The lower four stages of a robot's scissor lift each need two of these links, so eight a year.

Three 4 mm steel pins pass through each link. The end pins are 135 mm apart. The middle pin lies 68 mm along from the lower end and 5.5 mm above the line of the ends. The link turns on the lower and middle pins. The upper pin must sit fast in it.

Sideways, the neighbouring link runs 0.5 mm away on the inner side, and the pins' clips begin 6.2 mm beyond this link's inner face. When the lift is folded, the same link of the next stage can stand as little as 17.7 mm higher at the middle, and the two must not touch.

Each end pin pushes square to the link with about 20 N for hours, and with 60 N if the drive stalls. Room temperature.

The link is a beam loaded at its ends and held in the middle, so its depth belongs at the middle pin. I make it 6 mm thick, which the clips allow, and 17 mm deep there, tapering to 11 mm eyes. The folded neighbour lies at a slight slope and leaves 0.6 mm.

At a stall the moment is 60 N × 67 mm = 4.0 N m. The section, less the pin hole, has a modulus of about 240 mm³, so the stress is 17 MPa. The standing load gives about 6 MPa. Solid PETG carries both, though it will creep a little under the second.

It is printed flat, so the layers run along the beam and bending does not pull them apart. Printed holes are not accurate enough for pivots, as play adds up from stage to stage. All three are reamed in one jig: 4.1 mm at the lower and middle pins, 3.97 mm at the upper. Lead-ins on both faces guide the pins.

The model, in build123d:

```python
"""Outer link."""

from math import acos, atan2, cos, degrees, hypot, radians, sin
from build123d import *

UP = (0, 0, 1)
CUT = Mode.SUBTRACT
LEAD_IN = 0.4
PIN_TIGHT = 3.97
PIN_SLIP = 4.1
LINK, LINK_MIDDLE, LINK_ARCH, LINK_WIDTH, LINK_EYE, LINK_THICK = 135, 68, 5.5, 12, 11, 6


def toward(point, length, angle):
    return point[0] + length * cos(radians(angle)), point[1] + length * sin(radians(angle))


def heading(a, b):
    return degrees(atan2(b[1] - a[1], b[0] - a[0]))


def seat(x, y, z, out, along=None):
    """A frame on a face: z points out of it, as a screw's head does."""
    return Location(Plane((x, y, z), x_dir=along or ((0, 1, 0) if out[0] else (1, 0, 0)), z_dir=out))


def sunk(seats, depth, turned=False):
    return [s * Pos(0, 0, -depth) * Rot(180 * turned, 0, 0) for s in seats]


def boss(seats, d, depth, start=0, mode=Mode.ADD):
    """A cylinder under each seat, from start to depth."""
    with Locations(*sunk(seats, (start + depth) / 2)):
        Cylinder(d / 2, depth - start, mode=mode)


def bore(seats, d, depth, start=0):
    boss(seats, d, depth, start, CUT)


def countersink(seats, d, wide):
    """A 90 degree cone from the diameter wide at each seat down to d."""
    with Locations(*sunk(seats, (wide - d) / 4)):
        Cone(d / 2, wide / 2, (wide - d) / 2, mode=CUT)


def socket_hole(seats, d, depth):
    """A hole with a lead-in."""
    bore(seats, d, depth)
    countersink(seats, d, d + 2 * LEAD_IN)


def through_hole(seats, d, depth):
    """A hole with a lead-in at both ends."""
    socket_hole(seats, d, depth)
    countersink(sunk(seats, depth, True), d, d + 2 * LEAD_IN)


def outline(plane, points, radius=0):
    with BuildSketch(plane) as sketch:
        area = sum(a[0] * b[1] - a[1] * b[0] for a, b in zip(points, [*points[1:], points[0]]))
        Polygon(*(points if area > 0 else points[::-1]), align=None)
        if radius:
            fillet(sketch.vertices(), radius)
    return sketch.sketch


LINK_HOLES = [(0, 0), (LINK_MIDDLE, LINK_ARCH), (LINK, 0)]
LINK_FITS = {"foot": [PIN_TIGHT] * 3, "inner": [PIN_SLIP, PIN_TIGHT, PIN_TIGHT], "outer": [PIN_SLIP, PIN_SLIP, PIN_TIGHT]}  # from the lower end
kind = "outer"
deep = True

eyes = list(zip(LINK_HOLES, (LINK_EYE / 2, LINK_WIDTH / 2, LINK_EYE / 2)))
with BuildPart() as part:
    with BuildSketch():
        for (a, ra), (b, rb) in (eyes[:2], eyes[1:], eyes[::2])[: 2 + deep]:
            spread = degrees(acos((ra - rb) / hypot(b[0] - a[0], b[1] - a[1])))
            add(outline(Plane.XY, [toward(at, r, heading(a, b) + s * spread) for at, r, s in ((a, ra, 1), (a, ra, -1), (b, rb, -1), (b, rb, 1))]))
        for at, r in eyes:
            with Locations(at):
                Circle(r)
    extrude(amount=LINK_THICK)
    for at, d in zip(LINK_HOLES, LINK_FITS[kind]):
        through_hole([seat(*at, LINK_THICK, UP)], d, LINK_THICK)

result = part.part
```
